The top of a desk clock's column needs a closed cap that hides the ends of the parts inside and carries a bracket; the clock may be lifted by that bracket, a pull of 6 N. Measured from the shaft's vertical plane, the column's mid-plane and the cap's outer top face, it slips over a painted front cover 24.4 mm wide, whose crown of 19.4 mm radius reaches 35.4 mm ahead and whose end lies 2.1 mm down, and is screwed to four housing pads, 4.4 mm across, with faces 12.4 mm either side of the middle, 26 mm ahead and 19 mm behind, 6.4 mm down. The bracket's three M2.6 screws stand 27 mm ahead on the middle and 9 mm ahead at 7.8 mm either side, its arms hang 14.9 mm from the middle, the housing reaches 28.3 mm back, and 50,000 caps are needed a year.

The cap has to clamp on the pads yet slide over a painted cover. Its inside is therefore 24.8 mm wide: exactly on the pads at 12.4 mm, and 0.2 mm clear of the cover on each side.

At 50,000 a year I draw it from 0.6 mm DC01 steel and paint it black. That makes it 26 mm wide outside, 1.9 mm inside the bracket's arms. Drawing needs rounded corners, so the upright ones have a 3.8 mm radius and the top edge 2.1 mm.

The skirt is 10.3 mm deep. It overlaps the cover by 8.2 mm and leaves about 2.4 mm of metal below the side holes. Those holes are pierced after the draw, which would otherwise distort them. All the screw holes are 2.9 mm, for 2.6 mm screws. The rear wall stands 31 mm behind the shaft, clear of the housing.

The part in CadQuery (millimetres):

```python
"""Top cap, drawn upside down: its outer top face lies at z = 0 and z runs down the column; y = 0 is the shaft's vertical plane, with the front toward -y."""

import math

import cadquery as cq

COLUMN_W, COLUMN_FRONT, CROWN_R, CORNER_R, SHEET = 26, -36.2, 20.2, 3.8, 0.6
COLUMN_REAR = 31
CAP_H = 10.3
CAP_R = 2.1
CAP_SCREW_H = 6.4
CAP_SCREW_Y = (-26, 19)
CLEAR = 2.9
BRACKET_SCREWS = [(0, -27), (-7.8, -9), (7.8, -9)]


def column_plan(inset):
    """The column's section with its crowned front, inset from the caps' outside."""
    x = COLUMN_W / 2 - inset
    rear = COLUMN_REAR - inset
    front = COLUMN_FRONT + CROWN_R - math.sqrt((CROWN_R - inset) ** 2 - x**2)
    return (
        cq.Workplane("XY", origin=(0, 0, inset))
        .moveTo(-x, front)
        .threePointArc((0, COLUMN_FRONT + inset), (x, front))
        .lineTo(x, rear)
        .lineTo(-x, rear)
        .close()
    )


def cap_form(inset, height=CAP_H):
    return (
        column_plan(inset)
        .extrude(height - inset)
        .edges("|Z")
        .fillet(CORNER_R - inset)
        .faces("<Z")
        .edges()
        .fillet(CAP_R - inset)
    )


holes = BRACKET_SCREWS
d = CLEAR

bracket_holes = cq.Workplane("XY").pushPoints(holes).circle(d / 2).extrude(CAP_H, both=True)
cap_holes = (
    cq.Workplane("YZ")
    .pushPoints([(y, CAP_SCREW_H) for y in CAP_SCREW_Y])
    .circle(CLEAR / 2)
    .extrude(COLUMN_W, both=True)
)

cap = cap_form(0).cut(cap_form(SHEET)).cut(bracket_holes).cut(cap_holes)

result = cap
```
